This cover closes a quadcopter's electronics and carries its two video aerials. Datum: centre line, mid-point between the motors, deck surface; mm, y aft.

- M3 side screws enter metal faces at x = ±26.6 (y -92.5, z 4) and x = ±15.65 (y 62.5, z 17.4).
- Boards fill 46 mm of width from y = -83 to -27, and 28 mm from there to y = 3; their screws reach z = 31.
- The nose plates' rear edge rises from (y -144, z 6) to (-124.5, 38.4). The cover lifts off along it.
- Propeller tips pass 35 mm from the centre line at y = -132, z = 23.
- SMA sockets: y -74.5, z 39.4, raked aft 42° above level; y 5.5, z 27.3, raked 22°. Nuts take an 8 mm box spanner.
- Motor leads enter both sides at deck level, near y = -101 and -13.
- Starboard access: USB at (y -55, z 24.5) and (-113.5, 11), with a card slot 4.2 below the second and a link button at (-119, 11).
- Lamps inside shine through the flanks. Air must escape.
- Sun, -20 to 40 °C; 2,000 a year.

The cover must pass radio waves and stand sunlight, and it has openings on every side. ASA does the first two. At 2,000 a year a mould with two side slides makes the flank openings in one shot.

The wall is 1.8 mm. The body is about 57 mm wide round the boards' skirt and narrows to about 43 mm beside the propellers, which leaves about 13.5 mm to the tips. Its front edge slopes with the nose plates, so it lifts off up and aft.

Each aerial has a flat-floored well, 12.4 mm wide, for the spanner. Inside, a fork holds the socket's hexagon while the nut is tightened. The two raked holes are drilled after moulding, as they lie across the mould's pull.

At the rear, thick pads reach in to 0.15 mm from the metal faces, so the screws do not bend the wall. Notches pass the motor leads, five slanted slots a side show the lamps, and a honeycomb of 28 holes in the roof lets air out.

CAD program (CadQuery, mm):

```python
"""Shell. z = 0 lies 18 mm below the deck surface; x and y start from the brief's datum, with +x to port."""

import math
import cadquery as cq

PAD_T, PLATE_T, ARM_T = 2, 4, 8
ARM_Z = PAD_T + PLATE_T
UPPER_Z = ARM_Z + ARM_T
DECK_Z = UPPER_Z + PLATE_T
BRACKET_Y = -92.5
STACK_Y = -55
VIDEO_Y = -120
WALL, ROOF_HALF, SKIRT_Z, FLARE_Z, FLARE_DIP, RELIEF = 1.8, 12.5, 26, 29, 0.6, 0.7
SHELL = [(-152, 20.7, 20.5, 20.3, 20, 40, 56, 62.5), (-116, 28.5, 24.2, 22.3, 20, 40, 57, 63.5), (-104, 28.5, 24.2, 22.3, 20, 40, 57.5, 64), (-92, 28.5, 24.2, 22.3, 20, 40, 56.8, 63.3),
         (-35, 28.2, 24.2, 22.3, 20, 40, 49.3, 55.8), (5, 23.6, 22.6, 21.6, 20, 36, 44, 50.5), (45, 22, 21.7, 21.1, 20, 33, 39.5, 45.2), (76, 21.6, 21.3, 20.9, 20, 31.5, 36.2, 41.1)]
CREASE_BLEND = 0.6  # the hollow creases along the shell are rounded from this far back, to R1.1 or more
BROW, BROW_LIP = [(-123, 57), (-115, 63.5)], 54.2  # the brow ends in a blunt lip at this height
SHELL_PROFILE = [(-149, DECK_Z), (48, DECK_Z), (66, 29), (73, 34.5), (73, 70), (-107, 70), BROW[0]]
LEAD_NOTCHES = [[(-108, 17), (-105, 23.5), (-97, 23.5), (-96, 17)], [(-22, 17), (-18.5, 23.5), (-7, 23.5), (-1, 17)]]
SHELL_FRAMES = [[(-123, 42), (-97, 42), (-97, 55.3), (-103, 56), (-114, 55)], [(-88, 42), (-73, 42), (-73, 52.3), (-88, 54.3)], [(-65, 42), (-39, 42), (-65, 51)]]
SHELL_PANELS = [[(-118.5, 45), (-100, 45), (-100, 54), (-112.5, 53.5)], [(-86.5, 44.5), (-75.5, 44.5), (-75.5, 51), (-86.5, 52.5)], [(-63, 44.5), (-50.5, 44.5), (-63, 48.8)],
                [(4, 42.3), (19, 38), (35, 30), (43, 29), (43, 21), (57, 30), (57, 35.5)], [(-124, 38.6), (-40, 38.6), (-40, 39.8), (-124, 39.8)]]
LIGHT_SLOTS, LIGHT_Y, LIGHT_PITCH, LIGHT_TOP, LIGHT_LEAN, LIGHT_SLOT_W = (8.4, 8.4, 4.4, 4.4, 4.4), -86, 9.2, 37.8, 0.55, 1.6
GILLS, GILL_AT, GILL_STEP = 3, (-134, 20.5), (1.5, 3)
TAIL_SLOT = [(45, 23.5), (54, 30), (54, 32), (45, 25.5)]
FINS, FIN_AT, FIN_STEP, FIN_L, FIN_T, FIN_RISE = 4, (-9, 44.7), (8.7, -4), 25, 2.2, 1.8
GROOVES, GROOVE_Y, GROOVE_PITCH = 5, -90, 6.7
GRILLE_Y, GRILLE_PITCH, GRILLE_HOLE, GRILLE_ROWS = -25, 4.2, 3.2, (3, 4, 5, 4, 5, 4, 3)
GRILLE_RIM = [(6.8, GRILLE_Y - 14), (11.5, GRILLE_Y - 6), (11.5, GRILLE_Y + 6), (6.8, GRILLE_Y + 14)]
SHOULDER_VENT = [(14, 15, 0.5), (18, 15, 0.5), (16.6, 20.5, 0.4), (15.4, 20.5, 0.4)]
SHOULDER_SCOOP, SHOULDER_STREAK = [(13.2, 13), (18.8, 13), (18.8, 19.5), (16, 23.5), (13.2, 19.5)], [(14.8, 25), (18, 25), (17, 50), (15.8, 50)]
CHEVRONS, CHEVRON_Y, CHEVRON_PITCH = 4, 36, 8.6
BROW_SLOTS = [(-118, 11.5), (-121, 13)]
FORE_Z = 22
FORE_BOSS_X = 28.9
SHELL_HOLE = 3.6
AFT_Y = 62.5
AFT_Z = 35.4
AFT_BOSS_X = 21
AFT_PAD_X = 15.8
ANTENNAS = [(-74.5, 57.4, 42), (5.5, 45.3, 22)]  # seat y, seat z, rake above the horizon
SMA_HOLE = 6.5
SMA_AF = 8
WELL_HALF = 6.2
SMA_HEX_L, KEY_PLAY, KEY_WALL = 3, 0.1, 2  # the key that holds a socket's hexagon
BOARD_T = 1.6
GROMMET_LIP = 2.6
NUT_T = 2.4
SINK_T = 1.5
SPACER_L = 8
ESC_Z = DECK_Z + NUT_T + GROMMET_LIP
SINK_Z = ESC_Z + BOARD_T + GROMMET_LIP
FC_Z = SINK_Z + SINK_T + SPACER_L + GROMMET_LIP
USB_AXIS = 1.6
USB_ROOM = (13, 7.2)
VIDEO_PORT, CARD_DROP = (6.5, 11), 4.2  # the video unit's USB-C socket, aft of its middle and above its base, and the card slot under it


def polar(r, degrees):
    return r * math.cos(math.radians(degrees)), r * math.sin(math.radians(degrees))


def turned(point, degrees, about=(0, 0)):
    c, s = polar(1, degrees)
    return about[0] + point[0] * c - point[1] * s, about[1] + point[0] * s + point[1] * c


def closed(half):
    """A whole outline from its port half."""
    return [*half, *[(-p[0], *p[1:]) for p in reversed(half)]]


def outline(sketch, corners):
    """A closed wire on a workplane, through corners (u, v) or (u, v, radius)."""
    points, ends = [cq.Vector(c[0], c[1]) for c in corners], []
    for k, corner in enumerate(corners):
        p, r = points[k], corner[2] if len(corner) > 2 else 0
        if not r:
            ends.append((p, None, p))
            continue
        a, b = (points[k - 1] - p).normalized(), (points[(k + 1) % len(points)] - p).normalized()
        half = a.getAngle(b) / 2
        back = r / math.tan(half)
        ends.append((p + a * back, p + (a + b).normalized() * (r / math.sin(half) - r), p + b * back))
    sketch = sketch.moveTo(ends[0][0].x, ends[0][0].y)
    for k, (start, middle, end) in enumerate(ends):
        if k:
            sketch = sketch.lineTo(start.x, start.y)
        if middle is not None:
            sketch = sketch.threePointArc((middle.x, middle.y), (end.x, end.y))
    return sketch.close()


def prism(outlines, plane, start, end):
    """Separate outlines on a plane, drawn out along the plane's normal."""
    sketch = cq.Workplane(plane).workplane(offset=start)
    for corners in outlines:
        sketch = outline(sketch, corners)
    return sketch.extrude(end - start)


def blended(corners, creases):
    """The corners, with those that are listed by number rounded from CREASE_BLEND back."""
    points = [cq.Vector(*c) for c in corners]
    angles = {k: (points[k - 1] - points[k]).getAngle(points[(k + 1) % len(points)] - points[k]) for k in creases}
    return [(*c, CREASE_BLEND * math.tan(angles.get(k, 0) / 2)) for k, c in enumerate(corners)]


def shell_body(inset=0.0):
    """The faceted fuselage, or what lies the inset within it; it runs on past both ends and below the rim.
    The wall is hollow at the flare on the outside, and at the skirt, the shoulder and the roof on the inside."""
    sections, hollow = [], (1, 4, 5) if inset == WALL else (2,)
    for y, skirt, flare, waist, shoulder, waist_z, shoulder_z, top in SHELL:
        dip = inset * min(FLARE_DIP, (skirt - flare) / 6)
        half = [(skirt - inset + 0.35, 10 - inset), (skirt - inset, SKIRT_Z - dip), (flare - inset, FLARE_Z - dip), (waist - inset, waist_z),
                (shoulder - inset, shoulder_z - inset / 2), (ROOF_HALF - inset / 3, top - inset)]
        corners = blended(closed(half), [*hollow, *[2 * len(half) - 1 - k for k in hollow]])
        sections.append(outline(cq.Workplane("XZ", origin=(0, y, 0)), corners).val())
    (y0, z0), (y1, z1) = BROW
    drop = inset * math.hypot(y1 - y0, z1 - z0) / (y1 - y0)
    brow = [(-160, 0), (90, 0), (90, 80), *[(y0 + (z + drop - z0) * (y1 - y0) / (z1 - z0), z) for z in (80, BROW_LIP)], (-160, BROW_LIP)]
    return cq.Workplane(obj=cq.Solid.makeLoft(sections, True)).intersect(prism([brow], "YZ", -40, 40))


def antenna_plane(y, z, rake):
    """z runs out along the antenna from its seat."""
    return cq.Plane(origin=(0, y, z), xDir=(-1, 0, 0), normal=(0, *polar(1, rake)))


def antenna_well(seat, grow=0.0):
    half = WELL_HALF + grow
    corner = half * math.tan(math.radians(22.5))
    return prism([closed([(corner, -half), (half, -corner), (half + 0.7, 18)])], antenna_plane(*seat), -grow, 30)


def socket_key(seat):
    """Behind a seat, a fork that grips four flats of the socket's hexagon against the antenna's torque. It is open below, for the core."""
    flat = SMA_AF / 2 + KEY_PLAY
    side, outer = flat * math.tan(math.radians(30)), flat + KEY_WALL
    half = [(flat, side), (flat + 0.1, -side - 1), (outer - 0.1, -side - 1), (outer + 0.2, 18)]
    return prism([[(0, 2 * side), *closed(half)]], antenna_plane(*seat), -WALL - SMA_HEX_L, -WALL / 2)


def shoulders(corners):
    """An outline on the port side and its twin."""
    return [[(side * p[0], *p[1:]) for p in corners] for side in (1, -1)]


def sides(outlines):
    return prism(outlines, "YZ", 15, 40).union(prism(outlines, "YZ", -40, -15))


def roof_marks():
    """Plan outlines of the arrowhead, the tail chevrons, the shoulder grooves and the scoops round the shoulder vents."""
    marks = [[(0, -108), (8.5, -95), (0, -100), (-8.5, -95)]]
    for k in range(CHEVRONS):
        y = CHEVRON_Y + k * CHEVRON_PITCH
        marks.append(closed([(3, y), (11.3, y + 6), (11.3, y + 9), (2.2, y + 2.4)]))
    for k in range(GROOVES):
        y = GROOVE_Y + k * GROOVE_PITCH
        marks += shoulders([(13, y), (19.3, y + 4), (19.3, y + 5.6), (13, y + 1.6)])
    return marks + shoulders(SHOULDER_SCOOP)


def roof_vents():
    """Plan outlines of the honeycomb, the brow slots and the two shoulder vents."""
    vents = [[turned((GRILLE_HOLE / math.sqrt(3), 0), 30 + 60 * c, ((k - (n - 1) / 2) * GRILLE_PITCH, GRILLE_Y + (row - 3) * GRILLE_PITCH * 0.866)) for c in range(6)]
             for row, n in enumerate(GRILLE_ROWS) for k in range(n)]
    vents += [closed([(half, y - 0.6, 0.5), (half, y + 0.6, 0.5)]) for y, half in BROW_SLOTS]
    return vents + shoulders(SHOULDER_VENT)


def light_slots():
    """Side outlines of the slanted slots that the lamps shine through."""
    return [[(LIGHT_Y + k * LIGHT_PITCH + way * LIGHT_SLOT_W / 2 - drop * LIGHT_LEAN, LIGHT_TOP - drop) for way, drop in ((-1, 0), (1, 0), (1, high), (-1, high))]
            for k, high in enumerate(LIGHT_SLOTS)]


def port_windows():
    """Side outlines of the starboard windows: to the flight controller's USB-C, and to the video unit's USB-C, card slot and link button."""
    (wide, high), usb, video = USB_ROOM, FC_Z + BOARD_T + USB_AXIS, DECK_Z + VIDEO_PORT[1]
    return [[(y + a * wide / 2, z, 1.5) for a, z in ((-1, low), (1, low), (1, top), (-1, top))]
            for y, low, top in ((STACK_Y, usb - high / 2, usb + high / 2), (VIDEO_Y + VIDEO_PORT[0], video - CARD_DROP - 1, video + high / 2))]


def side_vents():
    """Side outlines of the gills and the tail slot."""
    vents = [TAIL_SLOT]
    for k in range(GILLS):
        y, z = GILL_AT[0] + k * GILL_STEP[0], GILL_AT[1] + k * GILL_STEP[1]
        vents.append([(y, z), (y + 9, z), (y + 9.6, z + 1.2), (y + 0.6, z + 1.2)])
    return vents


def shell_room():
    """All that lies inside the shell."""
    room = shell_body(WALL)
    for seat in ANTENNAS:
        room = room.cut(antenna_well(seat, WALL)).cut(socket_key(seat))
    pads = cq.Workplane("XY", origin=(0, AFT_Y, AFT_Z + 1)).pushPoints([(AFT_PAD_X + 4, 0), (-AFT_PAD_X - 4, 0)]).box(8, 8, 9)
    return room.cut(pads)


part = shell_body()
for x, y, z in ((FORE_BOSS_X, BRACKET_Y, FORE_Z), (AFT_BOSS_X, AFT_Y, AFT_Z)):
    for side in (1, -1):
        part = part.union(cq.Workplane("YZ", origin=(side * 15, y, z)).circle(3.6).extrude(side * (x - 15)))
for k in range(FINS):
    y, z = FIN_AT[0] + k * FIN_STEP[0], FIN_AT[1] + k * FIN_STEP[1]
    wall = 20.3 + 0.5 * k
    fin = [(17, y - FIN_L), (wall + 0.2, y - FIN_L), (wall + FIN_RISE, y), (17, y)]
    part = part.union(prism(shoulders(fin), "XY", z - FIN_T / 2, z + FIN_T / 2))

part = part.cut(shell_room()).intersect(prism([SHELL_PROFILE], "YZ", -40, 40))
for seat in ANTENNAS:
    part = part.cut(antenna_well(seat))

for depth, panels, marks in ((RELIEF / 2, SHELL_FRAMES, [closed(GRILLE_RIM), *shoulders(SHOULDER_STREAK)]), (RELIEF, SHELL_PANELS, roof_marks())):
    core = shell_body(depth)
    part = part.cut(sides(panels).cut(core)).cut(prism(marks, "XY", 36, 70).cut(core))

part = (
    part.cut(sides(LEAD_NOTCHES + light_slots() + side_vents()))
    .cut(prism(port_windows(), "YZ", -40, -15))
    .cut(prism(roof_vents(), "XY", 42, 70))
    .cut(cq.Workplane("YZ").pushPoints([(BRACKET_Y, FORE_Z), (AFT_Y, AFT_Z)]).circle(SHELL_HOLE / 2).extrude(40, both=True))
)
for seat in ANTENNAS:
    part = part.cut(cq.Workplane(antenna_plane(*seat)).circle(SMA_HOLE / 2).extrude(-WALL - 0.2))

result = part
```
